Flexible lamp arms on an underwater vehicle are fixed to its upright tubes, which are polished stainless steel, 22 mm in diameter. This block is the half of the clamp that carries the arm. The other half is a cap with two M6 screws, 35 mm apart, whose tips reach 14 mm past the tube's axis into the block.

The arm starts with an M16 × 1.5 stud, 10 mm long, under a 26 mm collar, and points straight away from the tube. Once turned to its place it must be locked with a 4 mm pin. The arm slips at 2 N m in its ball joints, and the clamp must not turn on the tube first when the lamp is pushed. The first ball lies 19 mm from the block, and on the shortest arm the lamp reaches from 22 to 84 mm beyond that ball. It has to fit at any height and heading, without marking the tube. 100 a year, in sea water.

The first ball lies 53 mm from the tube's axis, so a push at the back of the shortest arm's lamp, the worst place, that slips it at 2 N m turns the clamp with 2 × (22 + 53) / 22 = 6.8 N m. To hold that on an 11 mm radius with a friction of 0.15, the two halves must press with about 2100 N each, or 1050 N a screw. Acetal carries that in 13.5 mm of M6 thread, at about 8 MPa of shear, doesn't corrode and doesn't scratch the tube.

The block ends 0.5 mm short of the tube's axis. With a cap made the same way there is a 1 mm gap, and the screws grip the tube before the halves meet.

Seen from above, the block is a plain outline with a half-round seat, so it is routed from 30 mm plate, high enough for the 26 mm collar. It is 50 mm wide, which leaves 4.5 mm outside the screw holes. Its length of 34 mm holds the stud's hole, 15 deep, with 8 mm left before the tube. The pin's hole crosses the stud 5 mm below the face.

The model, in build123d:

```python
"""Arm block."""

from build123d import *

SIDES = (1, -1)
TUBE = 22
ARM_THREAD = 16
ARM_TAP = 15
ROOT_PIN, ROOT_PIN_DEEP = 4, 5  # locks the arm's stud, which is drilled through this hole once the arm is turned to its place
BLOCK_L = 34
BLOCK_W = 50
BLOCK_H = 30
BLOCK_GAP = 0.5
BLOCK_PITCH = 35


def outline(corners, plane=Plane.XY):
    """A polygon through (x, y, radius), each corner rounded by its own radius."""
    with BuildSketch(plane, mode=Mode.PRIVATE) as shape:
        Polygon(*[corner[:2] for corner in corners], align=None)
        for x, y, radius in corners:
            if radius:
                fillet(shape.vertices().sort_by_distance((x, y, 0))[0], radius)
    return shape.sketch


def facing(point, way):
    return Location(Plane(point, z_dir=way))


BLOCK_TAP = 17


def tube_block(length):
    with BuildSketch(mode=Mode.PRIVATE) as shape:
        add(outline([(BLOCK_GAP, -BLOCK_W / 2, 0), (length, -BLOCK_W / 2, 3), (length, BLOCK_W / 2, 3), (BLOCK_GAP, BLOCK_W / 2, 0)]))
        Circle(TUBE / 2, mode=Mode.SUBTRACT)
    return shape.sketch


with BuildPart() as block:
    extrude(tube_block(BLOCK_L), BLOCK_H / 2, both=True)
    with Locations(facing((BLOCK_L, 0, 0), (1, 0, 0))):
        Hole(ARM_THREAD / 2, ARM_TAP)
    with Locations((BLOCK_L - ROOT_PIN_DEEP, 0)):
        Hole(ROOT_PIN / 2)
    with Locations(*[facing((BLOCK_GAP, side * BLOCK_PITCH / 2, 0), (-1, 0, 0)) for side in SIDES]):
        Hole(3, BLOCK_TAP)

result = block.part
```
